- Stops a pivot pin in a dozer's lift arms from turning or working its way out.
- Datum: the pin's axis, at the face of the plate that the pin passes through.
- The pin is 40 or 50 mm in diameter. It is made of 42CrMo4 and ends in a soft stub, 30 in diameter and 14 long, which stands out from that face.
- An M12 thread in the plate lies 80 from the axis.
- Load: a dry bush can drag the pin round with about 500 N m.
- Mud and rock knocks; the pin is pulled underground with hand tools.
- 160 a year, one for each pin.

One screw, 80 mm from the axis, has to hold 500 N m. That puts 500 / 0.08 = 6.3 kN on it, or about 75 MPa of shear in an M12.

The keeper is a teardrop, laser-cut from 10 mm S355: 36 mm radius around the pin, 19 mm around the screw, joined by straight flanks. Metal lies where the load runs, and there is no corner for rock to catch.

The stub's hole is 30.4 mm, an easy fit for welding. The stub stands 4 mm above the plate, which leaves an edge for the fillet. The pin's 42CrMo4 would crack beside a cold weld, so stub and keeper are heated to about 250 °C first, welded with low-hydrogen filler and left to cool slowly under a blanket. Around the hole 20.8 mm of steel remains.

The screw hole is 13.5 mm, so a small error in the welded angle does not keep the bolt out. With the bolt removed, the keeper also serves as a handle to twist the pin loose.

The part in build123d (millimetres):

```python
"""Pin keeper."""

import math
from functools import cache
from build123d import *

SIDES = (-1, 1)
CLEAR = {3: 3.4, 5: 5.5, 6: 6.6, 8: 9, 10: 11, 12: 13.5, 16: 17.5, 20: 22}  # ISO 273 holes
FIT_UP = 0.4  # play of a welded boss in its cut hole
KEEPER_T = 10
KEEPER_ARM = 80
KEEPER_SEAT = 30


def holes(points, d):
    with Locations(*points):
        Circle(d / 2, mode=Mode.SUBTRACT)


def polar(r, angle, centre=(0, 0)):
    return centre[0] + r * math.cos(math.radians(angle)), centre[1] + r * math.sin(math.radians(angle))


@cache
def make_pin_keeper():
    a = math.degrees(math.acos((36 - 19) / KEEPER_ARM))
    with BuildPart() as part:
        with BuildSketch():
            with BuildLine():
                CenterArc((0, 0), 36, a, 360 - 2 * a)
                CenterArc((KEEPER_ARM, 0), 19, -a, 2 * a)
                for s in SIDES:
                    Line(polar(36, s * a), polar(19, s * a, (KEEPER_ARM, 0)))
            make_face()
            holes([(0, 0)], KEEPER_SEAT + FIT_UP)
            holes([(KEEPER_ARM, 0)], CLEAR[12])
        extrude(amount=KEEPER_T)
    return part.part


result = make_pin_keeper()
```
